Please design the support for the lower line connector of an outdoor fuse cutout. It hangs under the cast hinge. A tinned copper strip, 30 mm wide, carries the current over its top and down its back, so the support itself need not conduct.

All positions are from the M10 hinge bolt and the underside of the copper strip. The bolt comes down from above and ends 13.4 mm below the strip. The hinge's cheeks make it awkward to hold a nut there during tightening; they are about 34 mm apart at the narrowest point beside this part. Two contacts start 20.5 mm ahead of the bolt.

The strip turns down with a 10 mm inside radius, and its front face is then 24 mm behind the bolt. The connector's M10 carriage bolt crosses it 36.5 mm down, with its 24 mm head in front. The connector's lips are 31 mm apart. Its nut is tightened to about 27 N·m, which may twist this part.

30,000 a year, for all weathers.

Backing the copper strip on two faces calls for a bent flat, and steel is enough because no current passes through it. It is S355MC, the cold-forming grade, because the inside bend radius is only 5 mm, the thickness of the flat. The part is 30 x 5 mm, made in a progressive die and galvanised.

- **Top leg:** it ends 15 mm ahead of the bolt, 5.5 mm short of the contacts. Its hole is tapped M10, so the hinge bolt can be tightened from above with no nut to hold. The bolt still projects 8.4 mm, enough for a thin lock nut.
- **Upright:** its rear face is 24 mm behind the bolt, against the strip. The outside bend radius is 10 mm, so the strip lies on it round the corner. An 11 mm square hole keeps the connector's bolt from turning.
- **Thickness:** 27 N·m twisting a 30 x 5 mm section gives about 27,000 / (0.3 x 30 x 5²) = 120 MPa in shear. At 3 mm it would be about 330 MPa, beyond the steel's shear yield of some 205.

The lower end turns forward into a short foot with another square hole. The holes close to the bends are pierced after bending, so they stay true.

The part in build123d (millimetres):

```python
"""Lower bracket."""

from math import cos, radians, sin
from build123d import *

def polar(length, angle, start=(0, 0)):
    return (start[0] + length * cos(radians(angle)), start[1] + length * sin(radians(angle)))


def walk(start, *legs):
    """The corners of a path whose legs are (length, angle)."""
    points = [start]
    for length, angle in legs:
        points.append(polar(length, angle, points[-1]))
    return points


BOLT_D = 10
SQUARE_HOLE = 11
BAR_T, BAR_W, BAR_R, BAR_CORNER = 5, 30, 5, 3
LOWER_PATH = walk((15, -BAR_T / 2), (36.5, 180), (53.5, -90), (26, 0))
LOWER_CONNECTOR = -36.5
LOWER_FOOT_HOLE = -7


def strip(path, thickness, width, radius, corners):
    """Flat stock bent along a middle line in XZ, with the corners of its two ends rounded."""
    with BuildPart(mode=Mode.PRIVATE) as part:
        with BuildLine(Plane.XZ) as middle:
            FilletPolyline(path, radius=radius + thickness / 2)
        with BuildSketch(Plane(middle.line @ 0, x_dir=(0, 1, 0), z_dir=middle.line % 0)):
            Rectangle(width, thickness)
        sweep()
        for (x, z), corner in zip((path[0], path[-1]), corners):
            fillet([part.edges().sort_by_distance((x, y, z))[0] for y in (-width / 2, width / 2)], corner)
    return part.part


def square_holes(*places):
    with Locations(*places):
        Box(SQUARE_HOLE, SQUARE_HOLE, SQUARE_HOLE, mode=Mode.SUBTRACT)


with BuildPart() as bracket:
    add(strip(LOWER_PATH, BAR_T, BAR_W, BAR_R, (BAR_CORNER, BAR_CORNER)))
    Hole(BOLT_D / 2, BAR_T)  # tapped for the hinge bolt
    square_holes((LOWER_PATH[1][0], 0, LOWER_CONNECTOR), (LOWER_FOOT_HOLE, 0, LOWER_PATH[-1][1]))

result = bracket.part
```
